Patients hold this wired hand control for hours, and we need the rear half of its case, 1,000 a year, to match a front half 178 mm long whose half width is 48 mm at x = -89, 52 at -26, 39 at -14 and 36 at 89. The front has screw posts at x = -80, y = ±26; -27, ±39; and 79, ±24, ending 7 mm inside its rim, and a key board whose underside lies 7.4 mm inside the rim and mustn't bend under the keys around x = 14 to 46; a soft seal between the rims has to be held at 1.2 mm. A slide switch, its body 13.4 × 6.4 mm where it passes the wall, sits at the rim of one long side at x = -62, a cable guard with a soft 9.5 mm neck, which the halves squeeze in a 9 mm hole, leaves at x = 89, and the case gets dropped and wiped.

The back is an ABS tray with 2.5 mm walls and 2 degrees of draft, 13 mm deep. Across the grip, from x = -10 to 58, a shallow hollow just over 4 mm deep gives the fingers a place.

Six posts reach 8.2 mm past the rim: 7 mm to meet the front's posts, plus the 1.2 mm gap. Post on post sets the gap, so a tight screw can't crush the seal. Each post is a well with a 2.5 mm floor, which lets short tapping screws reach the front and leaves room for plugs that keep fluid out.

Four thin props, at x = 14 and 46, reach 8.6 mm past the rim and back up the key board where the keys press.

The switch's notch and the half-round for the cable guard are both open at the rim, so the mould needs no side slides. Post roots have a 0.7 mm radius against cracking when the case is dropped.

The part in build123d (millimetres):

```python
"""Hand control back. Drawn rim down: the rim is on z = 0, and the posts and props run below it, into the front."""

import functools
from math import atan2, degrees, hypot
from build123d import *

SIDES = (-1, 1)  # right, left
LOW = (Align.CENTER, Align.CENTER, Align.MIN)
BOARD_T = 1.6
HAND_OUTLINE = [(-89, 48, 14), (-26, 52, 10), (-14, 39, 10), (89, 36, 12)]  # x, half width, corner radius
HAND_WALL = 2.5
HAND_DRAFT = 2
HAND_BACK_H = 13
GASKET_GAP = 1.2
GRIP_X, GRIP_L, GRIP_DEPTH, GRIP_R = 24, 68, 5, 60  # the hollow for the fingers, across the back
HAND_POST = 7  # how far the back's posts reach into the front
HAND_SCREWS = [(x, s * y) for x, y in ((-80, 26), (-27, 39), (79, 24)) for s in SIDES]
LOCK_X, LOCK_NOTCH = -62, (14, 6.5)  # the lockout switch, in the right side of the back
KEY_BOARD_Z = 9
KEY_BOARD_PROPS = [(x, s * 12) for x in (14, 46) for s in SIDES]
GUARD_NECK, ROOT_R = 9, 0.7


def shoulder(part, bottom):
    """The edges where the walls that rise from the bottom meet the top."""
    return [e for f in part.faces() if f.bounding_box().min.Z < bottom + 1 for e in f.edges() if e.bounding_box().min.Z > bottom + 1]


def hand_outline(inset):
    with BuildSketch() as outline:
        Polygon(*[(x, -y) for x, y, _ in HAND_OUTLINE], *[(x, y) for x, y, _ in HAND_OUTLINE[::-1]], align=None)
        for x, y, r in HAND_OUTLINE:
            fillet([v for v in outline.vertices() if hypot(v.X - x, abs(v.Y) - y) < 0.01], r)
        if inset:
            offset(amount=-inset)
    return outline.sketch


@functools.cache
def hand_body(height, wall, hollow=0):
    outline, top = hand_outline(wall), height - wall
    with BuildPart() as body:
        extrude(outline, top, taper=HAND_DRAFT)
        if hollow:
            with BuildSketch(Plane.XZ) as crest:
                Polygon((-100, 0), (100, 0), (100, top), (GRIP_X + GRIP_L / 2, top), (GRIP_X, top - hollow), (GRIP_X - GRIP_L / 2, top), (-100, top), align=None)
                fillet([v for v in crest.vertices() if abs(v.X) < 99], GRIP_R)
            extrude(crest.sketch, 60, both=True, mode=Mode.INTERSECT)
        fillet(shoulder(body.part, 0), 5 - wall)
    return body.part


def roots(edges, z):
    """Where posts meet the wall at that height."""
    return [e for e in edges if e.geom_type == GeomType.CIRCLE and e.radius < 5 and abs(e.arc_center.Z - z) < 0.01]


GUARD_NOTCH = Location((HAND_OUTLINE[-1][0], 0, -GASKET_GAP / 2), (0, 90, 0))
HEAD_END, HEAD_SIDE = Vector(*HAND_OUTLINE[0][:2]), Vector(*HAND_OUTLINE[1][:2]) - Vector(*HAND_OUTLINE[0][:2])
HEAD_FLARE = degrees(atan2(HEAD_SIDE.Y, HEAD_SIDE.X))
LOCK = Pos(HEAD_END.X, -HEAD_END.Y, 0) * Rot(0, 0, -HEAD_FLARE) * Pos(LOCK_X - HEAD_END.X, 0, 0) * Rot(90 - HAND_DRAFT, 0, 0)


def lock_notch():
    with BuildPart() as notch:
        with BuildSketch():
            with Locations((0, LOCK_NOTCH[1])):
                Trapezoid(LOCK_NOTCH[0], LOCK_NOTCH[1] + 1, 90 - HAND_DRAFT, align=(Align.CENTER, Align.MAX))
        extrude(amount=HAND_WALL + 1, both=True)
    return LOCK * notch.part


HAND_SCREW_SEAT = 2.5
HAND_WELL_Z = HAND_SCREW_SEAT - GASKET_GAP - HAND_POST

outer, middle, room = (hand_body(HAND_BACK_H, wall, GRIP_DEPTH) for wall in (0, HAND_WALL / 2, HAND_WALL))
floor, board, notch = HAND_BACK_H - HAND_WALL, BOARD_T - KEY_BOARD_Z - GASKET_GAP, lock_notch()
props = [Pos(x, y, board) * Cone(1.4, 1.8, floor - board, align=LOW) & (middle + Box(200, 100, -2 * board)) for x, y in KEY_BOARD_PROPS]
with BuildPart() as back:
    add(outer)
    add(room, mode=Mode.SUBTRACT)
    with Locations(*[(x, y, -GASKET_GAP - HAND_POST) for x, y in HAND_SCREWS]):
        Cone(4.5, 4.85, floor + GASKET_GAP + HAND_POST, align=LOW)
        fillet(roots(back.edges(Select.LAST), floor), ROOT_R)
        Cylinder(1.6, HAND_SCREW_SEAT, align=LOW, mode=Mode.SUBTRACT)
    with Locations(*[(x, y, HAND_WELL_Z) for x, y in HAND_SCREWS]):
        Cone(3, 3.3, HAND_BACK_H - HAND_WELL_Z, align=LOW, mode=Mode.SUBTRACT)
    for prop in props:
        add(prop)
        fillet([e for e in back.edges(Select.LAST) if e.bounding_box().min.Z > 0 and e.bounding_box().diagonal < 8], ROOT_R)
    add(notch, mode=Mode.SUBTRACT)
    with Locations(GUARD_NOTCH):
        Cylinder(GUARD_NECK / 2, 10, mode=Mode.SUBTRACT)

result = back.part
```
